We need a small shelf for the terminal box on a robot's wrist. The wrist stays level but moves quickly all day.

It fixes to the flat front face of the wrist's base block, which is 140 wide and 50 high. Measure from the foot of that face. Two M6 threads, 12 deep, are in it, 34 up and 60 apart.

The box is 76 deep, 96 wide and 62 high, and stands upright with its centre 70 mm ahead of the face. Four M4 × 12 screws hold it from inside, on a pattern 56 deep by 76 wide; its floor under their heads is 8 mm. A conduit enters from above, 84 mm ahead of the face, and may tug with 100 N. Cables roll past below the block's foot as the wrist turns, so nothing may hang lower. 120 a year.

An angle of sheet is all this needs: S235, laser cut, bent once, tapped and zinc plated.

The shelf is 100 wide and reaches 112 forward, so the box stands on it with 2 mm to spare at each side and 4 in front. Its underside is level with the block's foot. The leg rises 46, within the block's height, with two 6.6 holes for the M6 screws.

Sheet of 4.8 mm is chosen for the threads. The box's screws reach 4 mm past its floor, and the shelf holds all of that, so no nuts are needed underneath, where the cables roll past. Strength follows: 100 N at 84 mm bends the shelf with 8.4 N m over 378 mm³, or 22 MPa.

The bracket's own screws go in before the box, with a straight run for the key.

CAD program (CadQuery, mm):

```python
"""Box bracket. Origin at the foot of the wrist base's front face; the shelf reaches forward."""

import cadquery as cq

T5 = 4.76
CLEAR = {4: 4.5, 5: 5.5, 6: 6.6, 8: 9, 10: 11, 12: 13.5, 16: 17.5, 20: 22}
WRIST_BASE_Z = -55
CHEEK_SCREW_Z = -21
BOX_BRACKET = (100, 46, 112)
BOX_AT = 70
BOX_SCREWS = (56, 76)
BRACKET_SCREWS = 60

width, rise, reach = BOX_BRACKET
bracket = (
    cq.Workplane("XZ")
    .moveTo(-reach, 0)
    .lineTo(-2 * T5, 0)
    .tangentArcPoint((0, 2 * T5), relative=False)
    .lineTo(0, rise)
    .lineTo(-T5, rise)
    .lineTo(-T5, 2 * T5)
    .tangentArcPoint((-2 * T5, T5), relative=False)
    .lineTo(-reach, T5)
    .close()
    .extrude(width / 2, both=True)
)
bracket = (
    bracket.copyWorkplane(cq.Workplane("XY", origin=(-BOX_AT, 0, 0)))
    .rect(*BOX_SCREWS, forConstruction=True)
    .vertices()
    .circle(4 / 2)
    .cutBlind(T5)
)
bracket = (
    bracket.copyWorkplane(cq.Workplane("YZ", origin=(0, 0, CHEEK_SCREW_Z - WRIST_BASE_Z)))
    .rarray(BRACKET_SCREWS, 1, 2, 1)
    .circle(CLEAR[6] / 2)
    .cutBlind(-T5)
)

result = bracket
```
